This piece carries a robot's cantilever arm on four miniature rail blocks. 100 a year, indoors, behind a wall.

Datum: x 0 on the arm's centre plane, z 0 on the lower rail, y 0 on the block faces, with the arm in front.

- Blocks: centres at x ±23, z 0 and 100, each 42 long and 32 high. M3 threads 4 deep, 20 apart along x and 25 along z.
- Arm root: a 10 mm plate standing edge-on at x 0, with M5 threads at z 21, 81 and 116, and 4 mm dowels at z 62 and 104 standing 6 mm out.
- Belt bracket on the front face: M4 screws at x -0.5 and 29.5, z -24.
- Sensor flag on the rail side: M3 screws at x -40 and -32, z 57.
- End bumpers at z 50 meet the side edges at x ±45.

Load: 60 N at the needle, 0.41 m in front of the rails, about 25 N m. Speed 200 mm/s.

Twenty-five newton metres over rails 100 mm apart is 250 N a rail, or 125 N a block. An 8 mm plate of 6061-T6 carries that, and the arm's root on edge stiffens it down the middle. It is 90 mm wide, which puts its edges on the bumpers, and 158 mm high, to take in the bracket's screws below the lower blocks.

The block threads are only 4 mm deep. Counterbores from the front leave 4.5 mm under the heads, so an M3 x 8 engages 3.5 mm and cannot bottom.

The arm's M5 screws enter from the rail side, where two of the heads reach under the blocks' ends. They are countersunk flush.

For the dowels, a round hole of 4.02 mm at z 62 places the arm. At z 104 a slot as wide, but 5.5 mm high, only stops it turning, so the distance between dowels need not be exact. All features are milled from the two faces, and corners are rounded by 3 mm.

The part in CadQuery (millimetres):

```python
"""X carriage.

Places are in the machine's coordinates, where the brief's datum lies at x -100.5, y 56, z 235.
The finished solid has its origin at its lowest corner: x -45, y -8, z -31 from that datum.
"""

import cadquery as cq


def about(centre, size):
    return centre - size / 2, centre + size / 2


def middle(span):
    return (span[0] + span[1]) / 2


def extent(span):
    return span[1] - span[0]


def row(centre, pitch, count):
    return [centre + (k - (count - 1) / 2) * pitch for k in range(count)]


CLEARANCE = {3: 3.4, 5: 5.5}
COUNTERBORE = {3: 6.5}
SUNK_HEAD = 2.24  # head diameter in thread diameters
X_GUIDE_TOP = 16  # size 15
X_GUIDE_HOLES = (20, 25)
RAIL_SEAT = 1
LEAD_IN = 0.5  # chamfer at the mouth of every seat
BACKBONE_Y = 71
X_RAIL_Z = (235, 335)
X_BLOCK_SPAN = 46
X_SEAT_Y = BACKBONE_Y + RAIL_SEAT
CARRIAGE_X = -100.5
CARRIAGE_SPAN_X = about(CARRIAGE_X, 90)
CARRIAGE_SPAN_Y = (X_SEAT_Y - X_GUIDE_TOP - 8, X_SEAT_Y - X_GUIDE_TOP)
CARRIAGE_SPAN_Z = (204, 362)
THICKNESS = extent(CARRIAGE_SPAN_Y)
X_JAW_X = -86
ROOT_DOWELS_Z = (297, 339)
DOWEL_D = 4.02
X_SENSOR_Z = middle(X_RAIL_Z)
X_FLAG_X = CARRIAGE_SPAN_X[0] + 9
FLAG_HOLE = 7

# Seats as (x, z)
X_BLOCK_GRIP = 4.5
X_BLOCK_SCREWS = [
    (x, z)
    for block_x in row(CARRIAGE_X, X_BLOCK_SPAN, 2)
    for block_z in X_RAIL_Z
    for x in row(block_x, X_GUIDE_HOLES[0], 2)
    for z in row(block_z, X_GUIDE_HOLES[1], 2)
]
BRACKET_SCREWS = [(x, CARRIAGE_SPAN_Z[0] + 7) for x in row(X_JAW_X, 30, 2)]
ROOT_SCREWS = [(CARRIAGE_X, z) for z in (256, 316, 351)]
SIDE_FLAG_SCREWS = [(x, X_SENSOR_Z + FLAG_HOLE) for x in row(X_FLAG_X, 8, 2)]

front = cq.Workplane("XZ", origin=(0, CARRIAGE_SPAN_Y[0], 0))
rear = cq.Workplane("ZX", origin=(0, CARRIAGE_SPAN_Y[1], 0))

carriage = (
    front.moveTo(CARRIAGE_X, middle(CARRIAGE_SPAN_Z))
    .rect(extent(CARRIAGE_SPAN_X), extent(CARRIAGE_SPAN_Z))
    .extrude(-THICKNESS)
    .edges("|Y")
    .fillet(3)
)

# Holes from the front
carriage = (
    carriage.copyWorkplane(front)
    .pushPoints(X_BLOCK_SCREWS)
    .cboreHole(CLEARANCE[3], COUNTERBORE[3], THICKNESS - X_BLOCK_GRIP)
    .copyWorkplane(front)
    .pushPoints(BRACKET_SCREWS)
    .hole(4)
    .copyWorkplane(front)
    .pushPoints(SIDE_FLAG_SCREWS)
    .hole(3)
    .copyWorkplane(front)
    .pushPoints([(CARRIAGE_X, ROOT_DOWELS_Z[0])])
    .cskHole(DOWEL_D, DOWEL_D + 2 * LEAD_IN, 90)
)

# Countersunk root screws from the rear
carriage = (
    carriage.copyWorkplane(rear)
    .pushPoints([(z, x) for x, z in ROOT_SCREWS])
    .cskHole(CLEARANCE[5], SUNK_HEAD * 5, 90)
)

# the second dowel only stops it turning
dowel_slot = (
    front.moveTo(CARRIAGE_X, ROOT_DOWELS_Z[1])
    .rect(DOWEL_D, 5.5)
    .extrude(-THICKNESS)
    .edges("|Y")
    .fillet(2)
)
carriage = carriage.cut(dowel_slot)

result = carriage.translate((-CARRIAGE_SPAN_X[0], -CARRIAGE_SPAN_Y[0], -CARRIAGE_SPAN_Z[0]))
```
